A drone's folding arm is split level along its motor's axis. This is the half below. Origin: pivot axis and motor axis; x runs to the rotor, z up.

- Motor: 6 x 14 mm, front face at x = 30, with about 0.4 W of heat. It must be gripped, also in damp.
- Rotor axis at x = 37: a bush, 2.5 x 0.9 mm, has its flange bearing at z = -3.1, under a gear of 3.95 mm radius.
- Pivot: a 5.4 mm post. The floor below is at z = -4.2.
- A sprung ridge in that floor, at 225° and 4.7 mm out, should click in with the arm open and when folded 135° or 139° anticlockwise. It is 1.6 mm long, with a crest 0.3 mm wide and flanks of 50°, and stands 0.85 mm high when free.
- Open stop: a fin at -63°, 5.6 to 7.2 mm out, top at z = -2. A finger pushes 8 N at the rotor.
- Folded stop: at 135° or 139° a rib on the floor, its top at z = -0.3, meets the gear housing's +y side at x = 34.1 to 35.1.
- Upper half: holes for 1 mm screws at (12.2, ±4.3) and (42.8, 0), and 0.8 mm locating holes at (22.5, ±4.3).
- Two 0.5 mm leads leave downward beside the post, with a plug of 4.25 x 2.8 mm at their end. The floor is open to them from 33° to 200°, out to 4.8 mm.

200,000 a year.

An arm gets knocked, so it is nylon, moulded, with walls of about 0.7 mm.

The half-round motor seat is 5.92 mm across and held to -0.08/0. The 6 mm can is thus squeezed by 0.08 to 0.16 mm, which leaves a grip when damp nylon swells.

The root is a ring, 5.4 mm in radius, standing 0.15 mm off the floor. A heel grows from it to 7.2 mm and meets the fin. There the finger's 8 N becomes 8 x 37 / 6.4 = 46 N.

Notches under the root take the ridge. The open one lies a degree beyond the stop, so its flank presses the arm home. Those for 135° and 139° merge, so one half serves every corner, but the 139° arm keeps about 3° of play.

The bush's seat is an octagon whose flats are crushed, so the wall round it is hardly stretched. One cooling window opens near the motor's front, where the arm is bent least. Two pins locate the upper half, and a notch beside the bore lets the leads down.

CAD program (CadQuery, mm):

```python
"""Lower arm half."""

import math
import cadquery as cq

ARM_LENGTH = 37
FOLDS = (135, 139, 135, 139)  # the clockwise rotors' blades lie with their wide side out, so their arms swing further in
WALL, DRAFT = 0.9, 0.6  # the wall of the floor below, and the draft in degrees
SEAM_Z = 6
ARM_Z = 11.1
DECK_Z = SEAM_Z + WALL
ROOT_PLAY = 0.15
STOP_ANGLE = -63
STOP_RADII = (5.6, 7.2)
LEAD_ANGLE = 45
LEAD_R = 3.6
DETENT_R, DETENT_ANGLE, DETENT_L, DETENT_FLANK, DETENT_CREST = 4.7, 225, 1.6, 50, 0.3  # the sprung ridge in the floor
DETENT_LIFT = 0.45
ARM_WALL = 0.7
MOTOR_D = 6
MOTOR_L = 14
MOTOR_FRONT = 30
TUBE_R, SEAT_R = MOTOR_D / 2 + ARM_WALL, MOTOR_D / 2 - 0.04
ROOT_R, ROOT_BORE, ROOT_LOW, ROOT_ROOM = 5.4, 5.5, ARM_Z - DECK_Z - ROOT_PLAY, 2.7  # the sprung ridge holds the root up off the floor
NOSE_X = (29.9, 32.4)  # where the tube narrows into the pinion's cover
FLANGE_W, FLANGE_T, FLARE = 7.8, 0.9, ((24, 3.9), (29, 4.2), (32, 4.8), (35, 5.3))
HOUSING_R, COVER_R, HOUSING_LOW = 5.7, 2.65, 4
LUG_Y = 4.3
SCREW_LUG_X = 12.2
SCREW_LUG_D = 2.2
SCREW_SEAT = 1
ARM_SCREW = (1, 3)
PIN_LUG_X, PIN_LUG_D, PIN_LUG_H, PIN_D, TIP_LUG_X, TIP_BOSS_D = 22.5, 1.8, 1.1, 0.8, 42.8, 3.3
ARM_SCREWS = ((SCREW_LUG_X, -LUG_Y), (SCREW_LUG_X, LUG_Y), (TIP_LUG_X, 0))
WINDOW_X = (18.2, 28.1)
WINDOW = (1.5, 5.8)
BUSH_SEAT = 2.41
FLOOR_Z = -3.1  # where the lower bush's flange bears in the gear housing
SUMP_Z, SUMP_WALL = FLOOR_Z - 0.15, 0.65  # the floor round the lower bush's seat, which clears the pip of the crown's gate


def ridge(top, crest, x0, x1):
    """The detent's ridge, or its notch, along x and with its crest at z = top."""
    foot = crest / 2 + 1 / math.tan(math.radians(DETENT_FLANK))
    return (
        cq.Workplane("YZ", origin=(x0, 0, 0))
        .polyline([(-foot, top - 1), (foot, top - 1), (crest / 2, top), (-crest / 2, top)])
        .close()
        .extrude(x1 - x0)
    )


def barrel(r, x0, x1):
    """A round body along the arm."""
    return cq.Workplane("YZ", origin=(x0, 0, 0)).circle(r).extrude(x1 - x0)


def turned(profile, radius, x=0):
    """An upright round body at x from its (radius, z) corners, the third of them rounded."""
    section = (
        cq.Sketch()
        .polygon([*profile, profile[0]])
        .vertices(cq.selectors.NearestToPointSelector((*profile[2], 0)))
        .fillet(radius)
    )
    return cq.Workplane("XZ", origin=(x, 0, 0)).placeSketch(section).revolve(360, (0, 0, 0), (0, 1, 0))


def heel(depth, wall=0.0):
    """The shoulder between root and tube that meets the fin when the arm is open; with wall, its room"""
    radius, start, end = STOP_RADII[1] - wall, STOP_ANGLE + 14 * wall, -20
    first, middle, last = [
        (radius * math.cos(math.radians(a)), radius * math.sin(math.radians(a)))
        for a in (start, (start + end) / 2, end)
    ]
    return (
        cq.Workplane("XY")
        .lineTo(*first)
        .threePointArc(middle, last)
        .close()
        .extrude(-depth, taper=DRAFT)
    )


def arm_room():
    """The room in the arm half: root, lead way, motor seat and gear housing."""
    rear = MOTOR_FRONT - MOTOR_L
    inside = HOUSING_R - ARM_WALL
    nose = cq.Solid.makeCone(
        SEAT_R - 0.55, COVER_R - ARM_WALL, NOSE_X[1] - 0.8 - MOTOR_FRONT,
        cq.Vector(MOTOR_FRONT, 0, 0), cq.Vector(1, 0, 0),
    )
    boss_root = TIP_BOSS_D / 2 + HOUSING_LOW * math.tan(math.radians(DRAFT))
    tip_boss = cq.Solid.makeCone(boss_root, TIP_BOSS_D / 2, HOUSING_LOW, cq.Vector(TIP_LUG_X, 0, -HOUSING_LOW))
    return (
        turned([(0, 0), (ROOT_R - ARM_WALL, 0), (ROOT_R - ARM_WALL - 0.06, -ROOT_ROOM), (0, -ROOT_ROOM)], 0.25)
        .union(heel(ROOT_ROOM, ARM_WALL + 0.1))
        .union(barrel(SEAT_R - 0.35, 0, ROOT_R + 0.2))
        .union(barrel(SEAT_R, ROOT_R + 0.1, rear - 0.2 - ARM_WALL))
        .union(barrel(COVER_R - ARM_WALL, rear - 1, ARM_LENGTH - 2.3))
        .union(barrel(SEAT_R, rear - 0.2, MOTOR_FRONT))
        .union(cq.Workplane(obj=nose))
        .union(turned([(0, 0), (inside, 0), (inside - 0.06, SUMP_Z), (1.85, SUMP_Z), (1.7, FLOOR_Z), (0, FLOOR_Z)], 0.2, ARM_LENGTH))
        .cut(cq.Workplane(obj=tip_boss))
    )


half = (
    cq.Workplane("YZ")
    .moveTo(-TUBE_R, 0)
    .threePointArc((0, -TUBE_R), (TUBE_R, 0))
    .close()
    .extrude(NOSE_X[1])
    .union(turned([(0, 0), (ROOT_R, 0), (ROOT_R - 0.06, -ROOT_LOW), (0, -ROOT_LOW)], 0.15))
    .union(heel(ROOT_LOW - 0.15))
    .union(turned([(0, 0), (HOUSING_R, 0), (HOUSING_R - 0.07, SUMP_Z - SUMP_WALL), (2.3, SUMP_Z - SUMP_WALL), (2.1, -HOUSING_LOW), (0, -HOUSING_LOW)], 0.8, ARM_LENGTH))
)

# The flange along the joint, which flares into the gear housing
flange = (
    cq.Workplane("XY")
    .lineTo(0, FLANGE_W / 2)
    .lineTo(*FLARE[0])
    .spline(FLARE[1:], tangents=[(1, 0), (1, 0.15)], includeCurrent=True)
    .lineTo(FLARE[-1][0], 0)
    .close()
    .extrude(-FLANGE_T)
    .mirror("XZ", union=True)
)
half = half.union(flange)

# Haunches between the tube and the gear housing
haunches = [
    cq.Workplane("YZ", origin=(x, 0, 0)).moveTo(-wide, 0).ellipseArc(wide, high, 180, 360).close().val()
    for x, wide, high in ((27.5, 3.5, 1.4), (31, 4.3, 1.9), (34.6, 4.9, 1.5))
]
half = half.union(cq.Workplane(obj=cq.Solid.makeLoft(haunches)))

# Lugs: a pair for screws, a pair for pins, and one for the screw at the tip
for x, length, across, angle, high in (
    (SCREW_LUG_X, 2 * LUG_Y, SCREW_LUG_D, 90, SCREW_SEAT),
    (PIN_LUG_X, 2 * LUG_Y, PIN_LUG_D, 90, PIN_LUG_H),
    (TIP_LUG_X - 0.5, 1, SCREW_LUG_D, 0, SCREW_SEAT),
):
    half = half.union(cq.Workplane("XY", origin=(x, 0, 0)).slot2D(length + across, across, angle).extrude(-high))

half = half.cut(arm_room())
half = half.cut(cq.Workplane("XY").circle(ROOT_BORE / 2).extrude(-5))
# The bush crushes the eight flats of its seat, so the wall round it is hardly stretched
half = half.cut(cq.Workplane("XY", origin=(ARM_LENGTH, 0, 0)).polygon(8, BUSH_SEAT / math.cos(math.pi / 8)).extrude(-5))
# Windows cool the motor; the lower half has only the outer one, where the arm is bent least
half = half.cut(cq.Workplane("XY", origin=(WINDOW_X[1], 0, 0)).rect(*WINDOW).extrude(-5))

pins = (
    cq.Workplane("XY")
    .pushPoints([(PIN_LUG_X, -LUG_Y), (PIN_LUG_X, LUG_Y)])
    .circle(PIN_D / 2 - 0.025)
    .extrude(0.9)
    .faces(">Z")
    .edges()
    .chamfer(0.12)
)
half = half.union(pins)

for x, y in ARM_SCREWS:
    head = cq.Solid.makeCone(1.09, 1.03, 5 - SCREW_SEAT, cq.Vector(x, y, -5))
    half = half.cut(cq.Workplane("XY", origin=(x, y, -5)).circle(ARM_SCREW[0] / 2 + 0.05).extrude(5))
    half = half.cut(cq.Workplane(obj=head))

# The plug goes down through the bore, and its leads slip into a notch beside it
notch = (
    cq.Workplane("XY")
    .box(2.2, 1.4, 5, centered=(True, True, False))
    .edges("|Z")
    .fillet(0.45)
    .translate((LEAD_R - 0.5, 0, -5))
    .rotate((0, 0, 0), (0, 0, 1), LEAD_ANGLE)
)
half = half.cut(notch)

detent = ridge(DETENT_LIFT + 0.06 - ROOT_LOW, DETENT_CREST - 0.1, DETENT_R - DETENT_L / 2 - 0.3, ROOT_R + 0.2)
for angle in (-1, FOLDS[0] + 1, FOLDS[1] + 1):
    half = half.cut(detent.rotate((0, 0, 0), (0, 0, 1), DETENT_ANGLE - angle))

result = half
```
